- Lies under the screw heads that hold a robot's aluminium upper arm to its shoulder reducer.
- Sixteen M8 × 70 cap screws of class 12.9 on a 130 mm circle, evenly spaced. Their heads are 13 mm across, and each is tightened to about 25 kN.
- The arm's hub is cast aluminium with 9 mm holes, 52 mm long. Its machined face is 154 mm across.
- At least 10 mm of each screw must reach into the reducer's threads.
- The joint passes 1,500 N m at the peak, in both directions, by friction.
- It is in plain view, indoors.
- 300 needed a year.

A bare M8 head bears on π/4 × (13² − 9²) = 69 mm². At 25 kN that is 360 MPa, which would crush cast aluminium, and the joint would lose the grip that it lives on.

A steel ring 6 mm thick spreads each head over about 22 mm, or 316 mm², and the pressure falls to about 80 MPa. The thickness is limited from the other side: 70 − 52 − 6 leaves 12 mm of screw in the reducer, where 10 is asked.

The outside is 152 mm, just inside the machined face, with 6.5 mm of steel beyond each hole. The middle holds no screws, so the ring can be a slice of hollow bar with a 76 mm bore. It is turned from C45, drilled in a jig and blackened. All turned rims but the inner one underneath are chamfered by 0.5 mm.

The part in CadQuery (millimetres):

```python
"""Shoulder ring."""

import cadquery as cq

LEAD = 0.5
CLEAR = {3: 3.4, 4: 4.5, 5: 5.5, 6: 6.6, 8: 9, 10: 11, 12: 13.5}  # clearance holes
J2_UNIT = {"out_circle": 130, "out_count": 16, "out_screw": 8}
SHOULDER_RING = (152, 76)
RING_T = 6

size = SHOULDER_RING
unit = J2_UNIT

ring = (
    cq.Workplane("XY")
    .circle(size[0] / 2)
    .circle(size[1] / 2)
    .extrude(RING_T)
    .faces(">Z")
    .edges()
    .chamfer(LEAD)
    .faces("<Z")
    .edges(cq.selectors.RadiusNthSelector(-1))
    .chamfer(LEAD)
)
ring = (
    ring.faces(">Z")
    .workplane(origin=(0, 0, RING_T))
    .polarArray(unit["out_circle"] / 2, 0, 360, unit["out_count"])
    .hole(CLEAR[unit["out_screw"]])
)

result = ring
```
